- Keeps dust and splashes out of the joint between a solenoid valve's housing and its cable plug.
- Datum: the plug screw's axis, an M3.
- Housing side: a flat face 15.6 mm wide. A socket, 12.6 mm square, is welded in flush, and its seam must lie inside the seal.
- Plug side: a cover rim, 15.8 mm square outside and 13.3 inside, with a contact carrier 13.1 mm square within.
- Three blades, 0.5 × 2.6 mm, pass through at 4 mm from the axis, on three of four sides, flat faces toward the axis.
- The plug screw is tightened to only 0.2 N m.
- Fitted by hand, often again after service; −10 to 50 °C; 200,000 a year.

With so little screw force, a flat sheet would hardly seal. The gasket is therefore a 1.3 mm plate with a bead 0.2 mm high and 0.8 mm wide on each face, and the screw has only to flatten the beads: 1.7 mm down to 1.3 mm, or 24%.

The bead runs from 13.3 to 14.9 mm square. There it lies under the cover's rim and, on the other side, outside the socket's 12.6 mm seam.

Four slots of 1 × 3 mm are cut though there are only three blades, so the gasket goes on in any quarter turn and either way up. They clear each blade by at least 0.2 mm a side. The centre hole is 3.2 mm for the screw.

Beads on both faces rule out die cutting from sheet, so it is compression-moulded in NBR. The mould parts at an edge, where flash does no harm. The outline is 16 mm square, just wider than the cover.

CAD program (CadQuery, mm):

```python
"""Plug gasket."""

import cadquery as cq

PLUG_W = 15.8
PLUG_GASKET = 1.3
PLUG_BEAD = 0.2
BLADE_R = 4
BLADE_W = 2.6

gasket = (
    cq.Workplane("XY")
    .rect(PLUG_W + 0.2, PLUG_W + 0.2)
    .extrude(PLUG_GASKET)
    .edges("|Z")
    .fillet(1.5)
    .faces(">Z")
    .workplane()
    .circle(1.6)
    .polarArray(BLADE_R, 0, 360, 4)
    .rect(1, BLADE_W + 0.4)
    .cutThruAll()
)

# a sealing bead on each face
bead_plane = cq.Workplane("XY").workplane(offset=-PLUG_BEAD)
bead = (
    bead_plane.rect(PLUG_W - 0.9, PLUG_W - 0.9)
    .extrude(PLUG_GASKET + 2 * PLUG_BEAD, combine=False)
    .edges("|Z")
    .fillet(1.6)
)
bead_inside = (
    bead_plane.rect(PLUG_W - 2.5, PLUG_W - 2.5)
    .extrude(PLUG_GASKET + 2 * PLUG_BEAD, combine=False)
    .edges("|Z")
    .fillet(0.8)
)

result = gasket.union(bead.cut(bead_inside))
```
